Close the rear of a slim electric screwdriver's round barrel against dust, in a way that lets a technician reopen it, because the 16 mm motor is installed through this end. The barrel is 19.8 mm outside, with an internal M18 x 0.5 thread running 5 mm in from its rear face. Behind the motor a folded flat cable comes to within 6.9 mm of that face and must not be touched. A cable plug passes just above the barrel, so nothing may stand outside a 21 mm circle. The cap carries no working load, and 300 are made a year.

A screwed cap needs no extra fasteners in a barrel wall that is under 1 mm thick at the thread. I turn it from 6061 bar, the same metal as a light body would use.

The head is 19.8 mm across, flush with the barrel, and 1.5 mm thick, with a 1.3 mm radius on its rear edge. The threaded spigot reaches 4.5 mm in, which leaves 2.4 mm to the folded cable. A 1.3 mm run-out groove beside the head lets the head seat squarely; the remaining 3.2 mm of thread gives about six turns, ample for a part without load.

A hexagon would lengthen the cap, so two 2 mm holes, 11 mm apart, take a pin spanner. They are 1.2 mm deep in a 2.5 mm floor and do not break through. The spigot is hollowed to 15 mm.

CAD program (build123d, mm):

```python
"""End cap. z = 0 is its outer face and +z points into the barrel, whose rear face lies at z = 1.5."""

import math
from build123d import *

RELIEF = 1.3
ROUND_D = 19.8
CAP_THREAD = 18
CAP_H, CAP_R = 1.5, 1.3
CAP_SPIGOT, CAP_HOLLOW, CAP_FLOOR, CAP_RELIEF_D = 4.5, 15, 2.5, 17.3
CAP_PIN_D, CAP_PIN_DEPTH, CAP_PIN_SPAN = 2, 1.2, 11  # for a pin spanner
EDGE_BREAK = 0.3


def stepped(steps, edge, inside=False, start=0):
    """The (diameter, z) corners of a stepped shaft or bore, with its outer edges chamfered."""
    way, points = (1 if inside else -1), []
    for k, (d, end) in enumerate(steps):
        rises = [way * (steps[n][0] - d) / 2 if 0 <= n < len(steps) else math.inf for n in (k - 1, k + 1)]
        rear, front = (min(edge, rise / 2) if rise > 0.15 else 0 for rise in rises)
        points += [(d + 2 * way * rear, start), (d, start + rear)] if rear else [(d, start)]
        points += [(d, end - front), (d + 2 * way * front, end)] if front else [(d, end)]
        start = end
    return points


def half_section(outside, inside=None):
    """The sketch that is revolved about z; without a bore it is solid."""
    inside = inside or [(0, outside[0][1]), (0, outside[-1][1])]
    with BuildSketch(Plane.XZ) as sketch:
        Polygon(*[(d / 2, z) for d, z in outside + inside[::-1]], align=None)
    return sketch.sketch


def ring_section(bore, outside, start, end):
    """A plain ring's section, also for grooves."""
    return half_section([(outside, start), (outside, end)], [(bore, start), (bore, end)])


CAP_OUTSIDE = [(ROUND_D, CAP_H), (CAP_THREAD, CAP_H + CAP_SPIGOT)]


def groove_section(groove, reach):
    """The section of a groove (diameter, from, width), out or in to the diameter reach."""
    d, start, width = groove
    return ring_section(min(d, reach), max(d, reach), start, start + width)


UP = (Align.CENTER, Align.CENTER, Align.MIN)

with BuildPart() as cap:
    Cylinder(ROUND_D / 2, CAP_H, align=UP)
    fillet(cap.edges().sort_by(Axis.Z)[0], CAP_R)
    revolve(half_section(stepped(CAP_OUTSIDE[1:], EDGE_BREAK, start=CAP_H)), Axis.Z)
    revolve(groove_section((CAP_RELIEF_D, CAP_H, RELIEF), ROUND_D), Axis.Z, mode=Mode.SUBTRACT)
    with Locations((0, 0, CAP_FLOOR)):
        Cylinder(CAP_HOLLOW / 2, CAP_SPIGOT, align=UP, mode=Mode.SUBTRACT)
    with PolarLocations(CAP_PIN_SPAN / 2, 2):
        Cylinder(CAP_PIN_D / 2, CAP_PIN_DEPTH, align=UP, mode=Mode.SUBTRACT)

result = cap.part
```
